Please design the closing floor of a desktop robot arm's base; it also closes the low rear end. Datum: the arm's turning axis, x to the rear, heights from the table.

The base shell is open below. Its side walls' inner faces are at y = ±32.8, its front wall's at x = −47.8. It ends at x = 87, where the opening is 28.4 high. The floor's underside rides 5 mm up on glued rubber feet.

Four pillars with M3 threads end on the floor at x = −22 and 16, y = ±26. A 63 mm square circuit board lies with its underside at 27, its holes at (27, ±27), (61, −27) and (80, 27). Its serial socket passes out rearward from height 28.6.

The base must hook over four M4 pan-head screws at x = −34 and 62, y = ±14, with 7 mm under their heads. The arm weighs 10 N loaded. Indoor use, 400 a year.

Floor and rear wall can be one sheet with one bend, so there is no joint at the corner that pupils grab. I use 1.2 mm steel, laser cut, bent with a 1.2 mm inner radius and powder coated. Its mass sits low, where it helps the arm stand.

The pan is 65.2 mm wide, which leaves 0.2 mm to each side wall. The rear wall stops at 28.4 mm, just under the serial socket.

Plain 3.4 mm holes meet the pillars, so four screws from below release the whole floor. The board goes on clinched standoffs 22 mm long in 4.2 mm holes. They are pressed in before coating and leave no screw heads underneath.

Each work-board screw gets a keyhole: a 9 mm entry, 8 mm behind a 4.5 mm slot end. The base drops over the heads and slides back. The slots alone do not stop it sliding forward again, so the base needs a lock elsewhere.

The model, in FreeCAD:

```python
"""Base pan."""

import math

import FreeCAD as App
import Part
from FreeCAD import Vector

NEAR, FAR = -1, 1
SIDES = (NEAR, FAR)
STEEL = 1.2
M3_CLEAR, M4_CLEAR = 3.4, 4.5
CLINCH_HOLE = 4.2
FOOT_HEIGHT = 5
PILLAR = 50
DECK_STANDOFF = 25
PAN_TOP = FOOT_HEIGHT + STEEL
DECK_Z = PAN_TOP + PILLAR
BASE_TOP = DECK_Z + STEEL + DECK_STANDOFF
BASE_HEIGHT, SHELF_HEIGHT = 80, 26
BASE_BOTTOM = BASE_TOP - BASE_HEIGHT
SHELF_Z = BASE_BOTTOM + SHELF_HEIGHT
BASE_HALF = 34
BASE_FRONT = -49
BASE_REAR = 87
SEAM = 0.2
WALL_HALF = BASE_HALF - STEEL - SEAM
PILLARS = [(x, y * 26) for x in (-22, 16) for y in SIDES]
BENCH_HOLES = [(x, y * 14) for x in (-34, 62) for y in SIDES]  # keyholes that slide under M4 pan heads in a work board
KEYHOLE, KEYHOLE_SLIDE = 9, 8
BOARD_HOLES = [(27, -27), (27, 27), (61, -27), (80, 27)]


def strip(corners, thickness):
    """Section of bent sheet. Its outer face runs through corners, turning left."""
    outer = [Vector(x, 0, z) for x, z in corners]
    lefts = [Vector(a.z - b.z, 0, b.x - a.x).normalize() for a, b in zip(outer, outer[1:])]
    faces = []
    for depth, radius in ((thickness, thickness), (0, 2 * thickness)):
        face = []
        start = outer[0] + lefts[0] * depth
        for corner, a, b in zip(outer[1:-1], lefts, lefts[1:]):
            centre = corner + (a + b) * (2 * thickness / (1 + a.dot(b)))
            bend_start = centre - a * radius
            bend_middle = centre - (a + b).normalize() * radius
            bend_end = centre - b * radius
            face.append(Part.LineSegment(start, bend_start).toShape())
            face.append(Part.Arc(bend_start, bend_middle, bend_end).toShape())
            start = bend_end
        face.append(Part.LineSegment(start, outer[-1] + lefts[-1] * depth).toShape())
        faces.append(face)
    inner_face, outer_face = faces
    first_end = Part.LineSegment(outer[0] + lefts[0] * thickness, outer[0]).toShape()
    last_end = Part.LineSegment(outer[-1], outer[-1] + lefts[-1] * thickness).toShape()
    return Part.Face(Part.Wire(outer_face + [last_end] + inner_face[::-1] + [first_end]))


def keyhole(x, y):
    """Keyhole cutter with the centre of its narrow end at x, y."""
    half = M4_CLEAR / 2
    radius = KEYHOLE / 2
    neck = KEYHOLE_SLIDE - math.sqrt(radius**2 - half**2)
    outline = Part.Wire([
        Part.LineSegment(Vector(neck, half, 0), Vector(0, half, 0)).toShape(),
        Part.Arc(Vector(0, half, 0), Vector(-half, 0, 0), Vector(0, -half, 0)).toShape(),
        Part.LineSegment(Vector(0, -half, 0), Vector(neck, -half, 0)).toShape(),
        Part.Arc(Vector(neck, -half, 0), Vector(KEYHOLE_SLIDE + radius, 0, 0), Vector(neck, half, 0)).toShape(),
    ])
    return Part.Face(outline).extrude(Vector(0, 0, STEEL)).translated(Vector(x, y, FOOT_HEIGHT))


section = strip([(BASE_FRONT + STEEL + SEAM, FOOT_HEIGHT), (BASE_REAR, FOOT_HEIGHT), (BASE_REAR, SHELF_Z)], STEEL)
pan = section.translated(Vector(0, -WALL_HALF, 0)).extrude(Vector(0, 2 * WALL_HALF, 0))

for places, hole in ((PILLARS, M3_CLEAR), (BOARD_HOLES, CLINCH_HOLE)):
    for x, y in places:
        pan = pan.cut(Part.makeCylinder(hole / 2, STEEL, Vector(x, y, FOOT_HEIGHT)))
for x, y in BENCH_HOLES:
    pan = pan.cut(keyhole(x, y))

result = pan
Part.show(result)
```
